The pivot end of a folding knife needs a bright, hard-wearing cover on its lock side. It lies on a flat steel plate that ends in a round nose at x = −10.9 mm and is 23 mm wide there; x runs from the pivot toward the butt and y from the centre line to the open side.

Through it pass the 4.98 mm pivot at (0, 1), with a 6.5 mm head 1.6 mm high, and an M2 screw at (14.8, −0.6), with a 3.5 mm head 1.2 mm high. Behind it comes a 2.7 mm thick grip panel, whose convex front has a 16 mm radius and its foremost point at x = 24. The panel's tongue, 10 mm wide, 3 mm long and 1.5 mm thick, has to be held down on the plate. Under the cover, a spring leaf beyond x = 4.7 and y = 2.8 moves outward by up to 0.3 mm. Keys and sweat will attack the surface. Make 50,000 a year.

Pockets on both faces, a curved seam and a bright finish at 50,000 a year point to zinc die casting, tumbled and satin-chromed against sweat. It is 2.7 mm thick, flush with the grip panel.

The outline stays 1 mm inside the plate, so small casting errors don't overhang. A 1.1 mm bevel takes the sharp top edge off, and the outer walls have 1.5° of draft.

The pivot head sits in a 6.8 mm pocket 1 mm deep, with 1.7 mm of metal under it. The screw head sits flush in a 1.2 mm deep pocket.

The back edge follows the panel's curve with 0.15 mm of play. The recess for the tongue is 1.46 mm high against the tongue's 1.5 mm, so it pinches the tongue by 0.04 mm and the panel needs no front screw. A 0.3 mm relief underneath gives the leaf its stroke and then stops it from being overbent.

CAD program (CadQuery, mm):

```python
"""Near bolster."""

from math import tan
import cadquery as cq

COVER_T = 2.7
NOSE, BUTT = (-16, 0, 16), (110, 0, 6)
FLANK = [(-6, 11.6, 2.5), (70, 9.8, 500), (97, 6.8, 16)]
RIM = 1  # the liners stand out round the covers
SEAM_X, SEAM_R, SEAM_PLAY = 24, 16, 0.15
BOLSTER_BEVEL = 1.1
SEAM_ROUND = 0.3
DRAFT = 1.5
TONGUE_L, TONGUE_W, TONGUE_T, TONGUE_R = 3, 10, 1.5, 1  # the scale's front lies under the bolster
TONGUE_PLAY, TONGUE_PINCH = 0.05, 0.04  # the bolster guides its sides and presses it on the liner
PIVOT = (0, 1)
HEAD_SEAT_D = 6.8
HEAD_SEAT = 1
PIVOT_CLEAR = 5.2
LEAF_TIP = 4.7
SLOT_END = 69
SLOT_W = 1.9
LEAF_Y = 2.8
LEAF_ROOM = 0.3  # under the covers, for the thumb's stroke
LEAF_FROM = (LEAF_TIP - SLOT_W / 4, LEAF_Y - SLOT_W / 4)  # in the corner of the slot that cuts the leaf free from the plate
SCREW_SEAT_D = 4.3
BOLSTER_SCREW = (14.8, -0.6)
M2_CLEAR = 2.3
SCREW_SEAT = 1.2


def flank(x):
    """Half the liner's width along its straight part."""
    (x0, y0, _), (x1, y1, _) = FLANK[:2]
    return y0 + (y1 - y0) * (x - x0) / (x1 - x0)


def handle():
    """The liners' corners."""
    return [NOSE, *FLANK, BUTT, *[(x, -y, r) for x, y, r in reversed(FLANK)]]


def outline(corners, inset=0):
    """A closed wire from its corners, each rounded to its radius; a clockwise one may be inset."""
    points, aside, arcs = [cq.Vector(x, y) for x, y, _ in corners], cq.Vector(0, 0, inset), []
    for before, at, after, (_, _, radius) in zip(points[-1:] + points, points, points[1:] + points, corners):
        into, out = (at - before).normalized(), (after - at).normalized()
        leg = radius * tan(into.getAngle(out) / 2)
        arcs.append((at - into * leg + into.cross(aside), at + out * leg + out.cross(aside)))
    first = arcs[0][1]
    path = cq.Workplane("XY").moveTo(first.x, first.y)
    for start, end in arcs[1:] + arcs[:1]:
        path = path.lineTo(start.x, start.y).tangentArcPoint((end.x, end.y), relative=False)
    return path.close()


def behind_seam(play, angle):
    """The scale's side of the curved seam."""
    return (
        cq.Workplane("XY")
        .center(SEAM_X - play + BUTT[0] / 2, 0)
        .slot2D(BUTT[0], 2 * (SEAM_R + play))
        .extrude(COVER_T, taper=angle)
    )


def tongue_room():
    plan = (
        cq.Sketch()
        .rect(2 * (TONGUE_L + SEAM_PLAY), TONGUE_W + 2 * TONGUE_PLAY)
        .vertices()
        .fillet(TONGUE_R)
    )
    return (
        cq.Workplane("XY", origin=(SEAM_X, 0, 0))
        .placeSketch(plan)
        .extrude(TONGUE_T - TONGUE_PINCH, taper=2 * DRAFT)
    )


def leaf_room():
    return cq.Workplane("XY", origin=(*LEAF_FROM, 0)).box(
        SLOT_END - LEAF_TIP, flank(0), LEAF_ROOM, centered=False
    )


cover = (
    outline(handle(), RIM)
    .extrude(COVER_T, taper=DRAFT)
    .faces(">Z")
    .edges()
    .chamfer(BOLSTER_BEVEL)
    .cut(behind_seam(SEAM_PLAY, -DRAFT))
    .edges(cq.selectors.NearestToPointSelector((SEAM_X, 0, COVER_T)))
    .fillet(SEAM_ROUND)
    .cut(tongue_room())
)
cover = (
    cover.faces(">Z")
    .workplane(origin=(0, 0, 0))
    .pushPoints([PIVOT])
    .cboreHole(PIVOT_CLEAR, HEAD_SEAT_D, HEAD_SEAT)
    .pushPoints([BOLSTER_SCREW])
    .cboreHole(M2_CLEAR, SCREW_SEAT_D, SCREW_SEAT)
)

result = cover.cut(leaf_room())
```
